Six wheels per model, 120,000 rims a year, for a 1:87 grader with yellow wheels. No metal may show from outside.

Distances are along the axle from the middle of the tyre, inward negative. The steel stub pin turns with the wheel. Its shoulder, 1.5 mm in diameter, ends at −1.55, and a knurled tip of 1.1 × 1.8 mm goes on from there; the knurl stands 0.1 mm over. The fixed bearing round the pin is 3.2 mm in diameter and ends at −1.70; it must not rub.

The tyre is elastic, 4.2 mm wide, with a 7.8 mm bore. Inside it has a groove 8.6 mm in diameter, 0.8 mm wide at the bottom and 1.1 mm at the mouth. A hand on the model puts up to 12.5 N on a wheel.

Yellow ABS saves painting 120,000 small parts. The rim is 8.0 mm across, so the tyre's bore is stretched by 2.6% and grips, and a rib fills the groove to keep it from walking off.

The hub has a blind bore of 1.09 mm, 1.9 mm deep, for the knurl to bite. Its face at −1.55 seats on the pin's shoulder, which leaves 0.15 mm to the bearing. A recess round the hub lets the bearing reach into the rim's back. In front 0.8 mm of plastic closes the hub, with ten bolt heads round it.

The web is 1.05 mm at its thinnest. Everything pulls along the axle. The mould parts at the rib, and the gate is there too, so the tyre covers both marks.

The model, in OpenSCAD:

```openscad
// Rim.

$fn = 96;

WHEEL_PIN = [2.1, [1.5, 3.35], [1.1, 1.8]];
RIM_R = 4.0;
RIM_W = 4.0;
HUB_BOLTS = 10;
RIB_R = 4.3;
TRACK = 12.0;
HUB_IN = 7.1;
RIM_SEAT = HUB_IN + WHEEL_PIN[1][1];  // the rim is pressed home on the pin's shoulder

// Domed bolt heads in a ring, on a face at height z which looks up.
module bolts(radius, count, z, d = 0.7) {
    h = 0.15 + 0.4 * d;
    for (i = [0 : count - 1])
        rotate([0, 0, i * 360 / count])
            translate([radius, 0, z - 0.15])
                turned([[0, 0], [d / 2, 0], [d / 2, h, 0.3 * d], [0, h]]);
}

// Points of the arc of radius r that rounds corner p between a and b.
function arc(a, p, b, r, steps = 16) =
    let (
        u = (p - a) / norm(p - a),
        v = (b - p) / norm(b - p),
        turn = atan2(u[0] * v[1] - u[1] * v[0], u * v),
        side = sign(turn),
        start = p - u * r * tan(abs(turn) / 2),
        centre = start + side * r * [-u[1], u[0]],
        from = atan2(u[1], u[0]) - side * 90
    )
    [for (i = [0 : steps])
        let (angle = from + turn * i / steps)
        centre + r * [cos(angle), sin(angle)]];

// Revolves corners [r, z] or [r, z, radius] about z.
module turned(corners) {
    n = len(corners);
    points = [for (c = corners) [c[0], c[1]]];
    section = [
        for (i = [0 : n - 1])
            each len(corners[i]) > 2
                ? arc(points[(i + n - 1) % n], points[i], points[(i + 1) % n], corners[i][2])
                : [points[i]]
    ];
    rotate_extrude()
        polygon(section);
}

w = RIM_W / 2;
boss = RIM_SEAT - TRACK;
tip = WHEEL_PIN[2][0];
deep = WHEEL_PIN[2][1];
bore = (tip - 0.01) / 2;  // the knurl does the gripping
dish = [
    [0, 1.15], [0.95, 1.15, 0.25], [1.05, 0.75], [2.25, 0.75, 0.2], [2.35, 0.25],
    [2.7, 0.25], [3.0, 1.45, 0.2], [3.35, 1.6], [3.45, w, 0.15], [RIM_R, w, 0.2]
];
// rib, boss and blind bore
back = [
    [RIM_R, 0.55], [RIB_R, 0.4], [RIB_R, -0.4], [RIM_R, -0.55], [RIM_R, -w, 0.2],
    [3.0, -w], [2.9, -0.8], [1.75, -0.8], [1.6, boss],
    [bore, boss], [bore, boss + deep + 0.1], [0, boss + deep + 0.1]
];

union() {
    turned(concat(dish, back));
    bolts(1.65, HUB_BOLTS, 0.75, 0.5);
}
```
